This is the side wall of a hollow guitar body, 3,000 a year. Front and back plates are glued on its edges, 44 mm apart; a solid block is glued inside it at tail and neck.

Outer face, in mm: start at (238, 25.3), go along +y to 28.5, then follow radius/turn in degrees, left positive: 15/−54, straight 9, 72/31, 37/82, 89/37, 588/9, 62/−64, 121/86, 166/43, 449/14, 164/24, straight 20, 79/68, 224/34, 69/−74, 64/61, 22/129, 30/−114, 56/−42, then straight to x = 238. A separate piece closes the gap at the neck.

At mid-height, a jack passes through the middle of the 20 mm straight. Its bush is 9.5 mm in diameter and 9.5 mm long, and must also take a 3 mm backing, a 0.5 mm washer and a 2.5 mm nut. A 3.5 mm strap screw passes through at the tail, at y = 0.

The jack settles the thickness: 9.5 − 3 − 0.5 − 2.5 leaves 3.5 mm for the wall, so it is 3 mm.

A solid strip that thick would strain 1.5 / 16.5 = 9 % round the 15 mm bend, and crack. Five veneers of 0.6 mm, wetted and glued up in a heated form, each strain about 0.3 / 15.3 = 2 %. The glued plywood then keeps its shape, and the whole wall is one band with its ends at the neck, where the closing piece meets them.

The band is a plain 44 mm high, with square edges for gluing the plates. The two holes are drilled in a jig after forming, so that they land on the finished curve: 9.7 mm for the jack's bush, 3.7 mm for the strap screw. Both stand square to the wall.

CAD program (CadQuery, mm):

```python
"""Rim."""

from math import acos, copysign, cos, degrees, radians, sin
import cadquery as cq

JOINT, OUTLINE_Y = 238, 28.5  # where the heel meets the rim, and where the rim starts to curve away from it
OUTLINE = [(15, -54), (9, 0), (72, 31), (37, 82), (89, 37), (588, 9), (62, -64), (121, 86), (166, 43), (449, 14), (164, 24),
           (20, 0), (79, 68), (224, 34), (69, -74), (64, 61), (22, 129), (30, -114), (56, -42)]
JACK_FLAT = 12  # the straight of the outline that takes the jack
RIM_H = 44
RIM_T = 3
JACK_HOLE = 9.7
STRAP_HOLE = 3.7


def follow(x, y, way, size, turn):
    """The point and heading at the end of a straight, or of an arc that turns so many degrees to the left."""
    a, b = radians(way), radians(way + turn)
    if not turn:
        return x + size * cos(a), y + size * sin(a), way
    r = copysign(size, turn)
    return x + r * (sin(b) - sin(a)), y + r * (cos(a) - cos(b)), way + turn


def outline(inset):
    """The body's edge, so far in: the start, heading, size and turn of each piece, from the neck round to the heel."""
    place, legs = (JOINT - inset, OUTLINE_Y, 90), []
    for size, turn in OUTLINE:
        leg = (*place, size - inset * copysign(1, turn) if turn else size, turn)
        legs.append(leg)
        place = follow(*leg)
    return legs


END_Y = -follow(*outline(RIM_T)[-1])[1]  # half the width of the end rim, which closes the body at the neck

x, y, way, size, turn = outline(0)[JACK_FLAT - 1]
JACK_SEAT = follow(x, y, way, size / 2, turn)

x, y, way, size, turn = outline(0)[JACK_FLAT - 3]
tail_way = 360 - degrees(acos(y / size + cos(radians(way))))  # the heading where the tail crosses y = 0
TAIL_BUTTON = follow(x, y, way, size, tail_way - way)

# the middle of the rim's thickness
path = cq.Workplane("XY").moveTo(JOINT - RIM_T / 2, END_Y).lineTo(JOINT - RIM_T / 2, OUTLINE_Y)
for x, y, way, size, turn in outline(RIM_T / 2):
    end = follow(x, y, way, size, turn)[:2]
    if turn:
        path = path.threePointArc(follow(x, y, way, size, turn / 2)[:2], end)
    else:
        path = path.lineTo(*end)
path = path.lineTo(JOINT, end[1]).wire()

# five veneers of 0.6, glued up in a heated form
rim = (
    cq.Workplane("XZ", origin=(JOINT - RIM_T / 2, END_Y, 0))
    .center(0, RIM_H / 2)
    .rect(RIM_T, RIM_H)
    .sweep(path, transition="transformed")
)

for (x, y, way), d in ((JACK_SEAT, JACK_HOLE), (TAIL_BUTTON, STRAP_HOLE)):
    outward = (sin(radians(way)), -cos(radians(way)), 0)
    seat = cq.Plane(origin=(x, y, RIM_H / 2), xDir=(0, 0, 1), normal=outward)
    rim = rim.cut(cq.Workplane(seat).circle(d / 2).extrude(2 * RIM_T, both=True))

result = rim
```
